The first reduction in each track drive of a combat robot needs a large gear, two a year. It is driven at 3.92 to 1 by a steel spur pinion of module 1.5, 20° and 26 teeth, turning at 4,000 rpm on an axis 96 mm away.

Heights are from the side plate's face. The pinion's teeth span 7 to 22 mm. The gear's shaft is 20 mm in diameter, with a 24 mm collar that ends at 16 mm; a 6 mm wide key stands 2.5 mm proud from 19.5 mm upward. A chain pinion on the same key begins at 32.85 mm. Round the shaft, a bearing housing 66 mm in diameter rises to 14 mm. A greased case leaves a radius of 80 mm and a height of 23.5 mm, with a 36 mm hole round the shaft. The gear passes on 14 N m, 23 N m at peak.

The centre distance fixes the teeth: 2 × 96 / 1.5 - 26 = 102, with a tip diameter of 156 mm.

The housing is in the way of a plain disc, so the gear is a dish. A 5 mm web sits above the housing, and the 12 mm wide rim hangs down round it, from 9 to 21 mm, inside the pinion's face. A 34 mm hub leaves the case by its hole and reaches 32.85 mm, where it meets the chain pinion.

At peak the teeth carry 5.8 N m / 19.5 mm = 297 N, about 37 MPa at their roots. The key presses on about 10 mm of straight keyway at 88 MPa. Aluminium 7075-T6 takes both and saves weight; six 36 mm holes in the web save more.

The blank is turned, the keyway broached and the teeth hobbed. Hard anodising protects the flanks against the steel pinion, and the bore is left bare to keep its fit.

CAD program (CadQuery, mm):

```python
"""Countershaft gear."""

import math
import cadquery as cq

LEAD_IN = 0.5
MODULE = 1.5
PRESSURE_ANGLE = 20
GEAR_TEETH = 102
GEAR_BACKLASH = 0.15
GEAR_TOP, GEAR_W, GEAR_WEB, GEAR_RIM_BORE, GEAR_HUB_D, GEAR_HOLES, GEAR_HOLE_D, GEAR_HOLE_R = 21, 12, 5, 136, 34, 6, 36, 45
FINAL_PLANE = 35.5
TOOTH_T = 5.3
PINION_L = 25


def polar(radius, angle):
    return radius * math.cos(math.radians(angle)), radius * math.sin(math.radians(angle))


COUNTER_D = 20
COUNTER_KEY = (6, 32, 3.5, 2.8)


def hub_keyway(bore, key):
    return cq.Workplane("XY").box(bore / 2 + key[3], key[0], 4 * PINION_L, centered=(False, True, True))


def tip_r(teeth):
    return MODULE * (teeth / 2 + 1)


def involute_gaps(teeth, backlash, z, width):
    """The gaps of a spur gear, 2.25 modules deep; the first is on +X."""
    pitch, tip = MODULE * teeth / 2, tip_r(teeth) + 0.2
    base, root = pitch * math.cos(math.radians(PRESSURE_ANGLE)), pitch - 1.25 * MODULE
    involute = lambda r: math.tan(math.acos(base / r)) - math.acos(base / r)
    half = lambda r: math.degrees((math.pi * MODULE / 2 + backlash) / (2 * pitch) + involute(max(r, base)) - involute(pitch))
    flank = [polar(r, half(r)) for r in (root + k * (tip - root) / 6 for k in range(7))]
    other = [(x, -y) for x, y in flank]
    gap = (
        cq.Workplane("XY", origin=(0, 0, z))
        .moveTo(*flank[0])
        .spline(flank[1:], includeCurrent=True)
        .lineTo(*other[-1])
        .spline(other[-2::-1], includeCurrent=True)
        .close()
        .extrude(width)
        .val()
    )
    return cq.Workplane("XY").polarArray(0, 0, 360, teeth).eachpoint(lambda loc: gap.moved(loc))


GEAR_HUB_TOP = FINAL_PLANE - TOOTH_T / 2


def gear_profile():
    """Its rim hangs round the bearing housing."""
    bore, hub, inside, tip, web, low = COUNTER_D / 2, GEAR_HUB_D / 2, GEAR_RIM_BORE / 2, tip_r(GEAR_TEETH), GEAR_TOP - GEAR_WEB, GEAR_TOP - GEAR_W
    return [(bore + LEAD_IN, web), (inside, web), (inside, low), (tip - LEAD_IN, low), (tip, low + LEAD_IN), (tip, GEAR_TOP - LEAD_IN), (tip - LEAD_IN, GEAR_TOP),
            (hub, GEAR_TOP), (hub, GEAR_HUB_TOP), (bore, GEAR_HUB_TOP), (bore, web + LEAD_IN)]


gear_holes = (
    cq.Workplane("XY", origin=(0, 0, GEAR_TOP))
    .polarArray(GEAR_HOLE_R, 0, 360, GEAR_HOLES)
    .circle(GEAR_HOLE_D / 2)
    .extrude(-GEAR_WEB)
)

gear = (
    cq.Workplane("XZ")
    .polyline(gear_profile())
    .close()
    .revolve(360, (0, 0, 0), (0, 1, 0))
    .cut(involute_gaps(GEAR_TEETH, GEAR_BACKLASH, GEAR_TOP - GEAR_W, GEAR_W))
    .cut(gear_holes)
    .cut(hub_keyway(COUNTER_D, COUNTER_KEY))
)

result = gear
```
